Each rubber track of a 96 kg snow robot runs round a frame with two identical side plates. Design that plate. Coordinates are y rearward and z up from the ground.
- M8 bolts to the body pass at (135, 140), (285, 146) and (215, 75).
- The 20 mm idler axle, at z 112, must slide from y 390 to 420 to tension the track.
- The tensioning bolt's head lies between y 150 and 250 at z 112; a spanner must reach it from the side. The bolt screws through a 10 mm cross plate, welded between the side plates at y 252 to 262, z 92 to 140, which hands them the track's pull.
- M5 standoffs of a cover screw in at y 75 and 345, z 77 and 147.
- A wear strip hangs on 4.2 mm screws at y 135, 212 and 289, z 39.
- A welded bridge between the plates, y 118 to 306, has its top at z 165.
- The track's inside leaves z 17 to 207. A 60 mm hub passes at (12, 112).
- Track pull at the axle: 0.6 kN per plate.
- Wet, salted snow; 8,000 a year.

Everything this plate does lies in one plane, so it is a flat laser-cut blank of 4 mm S235, which welds readily to the bridge and is powder-coated against salt. One shape serves all four places.

The axle runs in a slot 20.3 mm wide, with 12 mm of metal left behind its rear end. A 100 x 48 mm window lets the spanner in. Above it a strip 29 mm high remains; if that strip alone carried the 0.6 kN, which acts 38.5 mm below its middle, it would bear 600 / (29 x 4) = 5 MPa of direct stress and 23,100 / 561 = 41 MPa of bending. Thickness therefore follows from welding and threads, not from the pull: an M5 thread finds five turns in 4 mm, so the standoffs need no nuts.

The plate starts at y 60, 18 mm behind the hub. Its lower edge drops to z 28 only where the wear strip needs backing and rises toward both ends. The top edge lies level with the bridge at z 165. The M5 holes are tapped in a jig after cutting.

CAD program (build123d, mm):

```python
"""Frame cheek."""

import math
from build123d import *

CLEAR = {3: 3.4, 4: 4.5, 5: 5.5, 6: 6.6, 8: 9, 10: 11, 12: 13}  # clearance holes by thread
AXLE_Z, SPROCKET_Y, WHEELBASE = 112, 12, 400
IDLER_Y = SPROCKET_Y + WHEELBASE
PLATE_SCREWS = [(y, AXLE_Z + z) for y in (75, 345) for z in (-35, 35)]
FRAME_T = 4
FRAME_HIGH = 165
FRAME_BOLTS = [(135, 140), (285, 146), (215, 75)]
SLIDE_SCREWS = [(y, 39) for y in (135, 212, 289)]
TENSION_Y = 252


def neighbours(corners):
    """Each corner with its radius and the unit ways to the corner before and after it."""
    points = [Vector(c[0], c[1]) for c in corners]
    for k, (corner, p) in enumerate(zip(corners, points)):
        yield p, corner[2] if len(corner) > 2 else 0, (points[k - 1] - p).normalized(), (points[(k + 1) % len(points)] - p).normalized()


def outline(corners, plane=Plane.XY):
    """A face through corners (u, v) or (u, v, radius)."""
    ends, edges = [], []
    for p, r, back, on in neighbours(corners):
        half = math.radians(back.get_angle(on)) / 2
        ends.append((p + back * (r / math.tan(half)), p + on * (r / math.tan(half))))
        if r:
            edges.append(Edge.make_three_point_arc(ends[-1][0], p + (back + on).normalized() * (r / math.sin(half) - r), ends[-1][1]))
        edges.append(len(ends))
    edges = [Edge.make_line(ends[e - 1][1], ends[e % len(ends)][0]) if isinstance(e, int) else e for e in edges]
    return plane.location * Face(Wire(edges))


def oblong(u0, v0, u1, v1, r=0):
    return [(u0, v0, r), (u1, v0, r), (u1, v1, r), (u0, v1, r)]


def peg(at, d, h0, h1, draft=0.0, plane=Plane.XY):
    """A round solid, d across at h0, that widens by its draft toward h1."""
    start = Plane(plane.from_local_coords((at[0], at[1], h0)), x_dir=plane.x_dir, z_dir=plane.z_dir * math.copysign(1, h1 - h0))
    if not draft:
        return Solid.make_cylinder(d / 2, abs(h1 - h0), start)
    return Solid.make_cone(d / 2, d / 2 + abs(h1 - h0) * math.tan(math.radians(draft)), abs(h1 - h0), start)


def slab(corners, h0, h1, plane=Plane.XY):
    return Solid.extrude(outline(corners, plane.offset(h0)), plane.z_dir * (h1 - h0))


def holes(points, d, h0, h1, plane=Plane.XY):
    return [peg(at, d, h0, h1, 0, plane) for at in points]


def slot(a, b, d, h0, h1, plane=Plane.XY):
    on = (Vector(b) - Vector(a)).normalized() * (d / 2)
    a, b, side = Vector(a), Vector(b), Vector(UP).cross(on)
    rim = Wire([Edge.make_line(a + side, b + side), Edge.make_three_point_arc(b + side, b + on, b - side), Edge.make_line(b - side, a - side), Edge.make_three_point_arc(a - side, a - on, a + side)])
    return Solid.extrude(plane.offset(h0).location * Face(rim), plane.z_dir * (h1 - h0))


UP = (0, 0, 1)
ACROSS = Plane.YZ  # sketches in (y, z), heights along +x

shape = [(60, 66, 8), (112, 28, 10), (312, 28, 10), (360, 66, 20), (442, 86, 14), (442, 138, 14), (350, FRAME_HIGH, 20), (60, FRAME_HIGH, 14)]
through = lambda points, d: holes(points, d, 0, FRAME_T, ACROSS)
with BuildPart() as cheek:
    add(slab(shape, 0, FRAME_T, ACROSS))
    add(through(FRAME_BOLTS, CLEAR[8]) + through(PLATE_SCREWS, 5) + through(SLIDE_SCREWS, CLEAR[4]), mode=Mode.SUBTRACT)
    add([slot((IDLER_Y - 22, AXLE_Z), (IDLER_Y + 8, AXLE_Z), 20.3, 0, FRAME_T, ACROSS), slab(oblong(150, 88, TENSION_Y - 2, 136, 8), 0, FRAME_T, ACROSS)], mode=Mode.SUBTRACT)

result = cheek.part
```
